The dozer blade of a small tracked machine swings on two arms. Each arm pivots on one of these pieces, which reaches forward from the frame.

From the pivot's axis:

- The arm turns on a bush that an M10 bolt clamps to this piece. The arm is 6.35 mm thick and runs 1 mm inboard of this piece.
- The frame's side plate ends 93 mm behind the pivot. It has holes for two M10 carriage bolts, 109 and 239 mm behind the pivot and level with it.
- This piece lies on the side plate's inner face. The plate's upper edge there is 22 mm above the pivot.
- While dozing, the pivot pushes 2,000 N rearward and 1,450 N upward on each piece.
- Rental users hit kerbs, so a bent one must be replaceable.
- 1,200 a year.

A piece that gets bent by kerbs should bolt on, so this is a separate flat bar, laser-cut from 6.35 mm S235 and powder coated.

The upward force acts 109 mm ahead of the front bolt and makes 158 N m there. The bar is 44 mm high, which brings it level with the side plate's edge. Less the 11 mm bolt hole, the section has a modulus of about 2,020 mm³, so bending gives 78 MPa. The rearward push adds 10 MPa, and up to 66 more because the arm's middle stands 7 mm to one side. That still leaves a reserve for knocks under the steel's 235 MPa.

The two bolts are 130 mm apart, so the rear one holds the moment with about 1,200 N. All three holes are 11 mm and lie on the centre line, so the same piece fits left and right. The front end is a full 22 mm radius round the pivot.

The model, in build123d:

```python
"""Dozer bracket."""

import math
from build123d import *

LEVER_T = 6.35
CLEAR = {4: 4.5, 5: 5.5, 6: 6.6, 8: 9, 10: 11}  # clearance holes
TONGUE_Z = 202  # top of the side plate's lower front
DOZER_Y, DOZER_Z = 465, 180
BRACKET_BOLTS = (226, 356)  # carriage bolts, whose low heads clear the track


def polar(radius, angle, about=(0, 0)):
    return about[0] + radius * math.cos(math.radians(angle)), about[1] + radius * math.sin(math.radians(angle))


def heading(a, b):
    return math.degrees(math.atan2(b[1] - a[1], b[0] - a[0]))


def swerve(a, b, c):
    """How far a line turns to the left at b."""
    return (heading(b, c) - heading(a, b) + 180) % 360 - 180


def figure(points):
    """A flat face through corners (u, v) or (u, v, radius)."""
    edges, ends = [], []
    for a, p, c in zip(points[-1:] + points, points, points[1:] + points[:1]):
        radius, turn = p[2] if len(p) > 2 else 0, swerve(a, p, c)
        back = radius * math.tan(math.radians(abs(turn) / 2))
        ends.append((polar(back, heading(p, a), p), polar(back, heading(p, c), p)))
        if back > 1e-6:
            edges.append(Edge.make_tangent_arc(ends[-1][0], polar(1, heading(a, p)), ends[-1][1]))
    edges += [Edge.make_line(a[1], b[0]) for a, b in zip(ends, ends[1:] + ends[:1]) if math.dist(a[1], b[0]) > 1e-6]
    face = Face(Wire.combine(edges)[0])
    return face if face.normal_at().Z > 0 else -face


def holes(diameter, *places):
    with Locations(*places):
        Circle(diameter / 2, mode=Mode.SUBTRACT)


def cut_flat(sketch, thickness):
    """A plate that stands fore and aft, about x = 0."""
    with BuildPart() as plate:
        with BuildSketch(Plane.YZ):
            add(sketch.sketch)
        extrude(amount=thickness / 2, both=True)
    return plate.part


r = TONGUE_Z - DOZER_Z
back = BRACKET_BOLTS[0] - DOZER_Y - r
with BuildSketch() as bracket:
    add(figure([(back, -r, 4), (r, -r, r), (r, r, r), (back, r, 4)]))
    holes(CLEAR[10], (0, 0), *[(y - DOZER_Y, 0) for y in BRACKET_BOLTS])

result = cut_flat(bracket, LEVER_T)
```
